A small servomotor and its plugs lie in an open trough in a robot's wrist, and this part closes it against spatter. From the bend axis, the trough's rim has an outer radius of 48 mm at the axis end and runs 138 mm forward to a barrel's flat wall, where it is 80 mm wide. The trough is open right up to that wall. Six M3 threads lie at (−30.4, ±30.4), (48, ±40) and (122, ±35) mm. A 30 mm torch hose moves past outside, with its surface only 7 mm from the rim's plane. The part comes off whenever the motor is serviced; 400 a year.

Little height is free: whatever stands proud of the rim comes closer to the hose. A flat sheet 2 mm thick leaves 5 mm, and low button-head screws still leave more than 3 mm, where cap heads would take 3 mm of the five.

The outline is a 48 mm radius round the axis, running forward to two corners of 6 mm radius. It follows the rim and has no sharp corner to cut the hose. It ends at 137 mm, 1 mm short of the barrel, so that a lid at the edge of its tolerance still drops in. The trough is open under that slit for 47 mm, so left open it would let in dust and spatter finer than 1 mm. The drawing therefore calls for a bead of heat-resistant silicone that fills the slit from end to end once the lid is screwed down, wiped flush with the lid so that it takes no room from the hose. The silicone is a neutral-curing one, which gives off no acid to corrode the plugs. The bead is laid before the hose is threaded through the wrist. For service the hose comes out first, as the motor leaves the trough through its place; the bead is then cut with a knife, and a new one is laid when the lid is back on. If that is forgotten, the slit is open again.

Six 3.4 mm holes hold the edge down all round. The lid is laser cut from 5052-H32, which needs no tooling and adds little weight at the end of the arm, then tumbled to take off the burr and powder coated.

The model, in CadQuery:

```python
"""Wrist lid. The bend axis is y, and x runs forward to the barrel. The trough's rim lies at y = 22, and the lid's outer face at y = 20."""

import math
import cadquery as cq

CLEAR = 3.4  # ISO 273 medium, M3
CENTRE = (0, 0)


def polar(radius, angle, centre=CENTRE):
    return centre[0] + radius * math.cos(math.radians(angle)), centre[1] + radius * math.sin(math.radians(angle))


NEAR, LID = 22, 2
LID_OUTLINE = [(0, 0, 48), (131, -34, 6), (131, 34, 6)]  # it ends 1 mm short of the barrel; that slit is filled with heat-resistant silicone once the lid is screwed down
LID_THREADS = [polar(43, a) for a in (135, -135)] + [(48, -40), (48, 40), (122, -35), (122, 35)]

(_, _, big), (*low, small), (*high, _) = LID_OUTLINE
# Direction from each centre to where the upper flank touches its circle
touch = math.degrees(math.atan2(high[1], high[0]) + math.acos((big - small) / math.hypot(*high)))

lid = (
    cq.Workplane("XZ", origin=(0, NEAR, 0))
    .moveTo(*polar(big, touch))
    .threePointArc((-big, 0), polar(big, -touch))
    .lineTo(*polar(small, -touch, low))
    .threePointArc(polar(small, -touch / 2, low), polar(small, 0, low))
    .lineTo(*polar(small, 0, high))
    .threePointArc(polar(small, touch / 2, high), polar(small, touch, high))
    .close()
    .extrude(LID)
    .pushPoints(LID_THREADS)
    .circle(CLEAR / 2)
    .cutThruAll()
)

result = lid
```
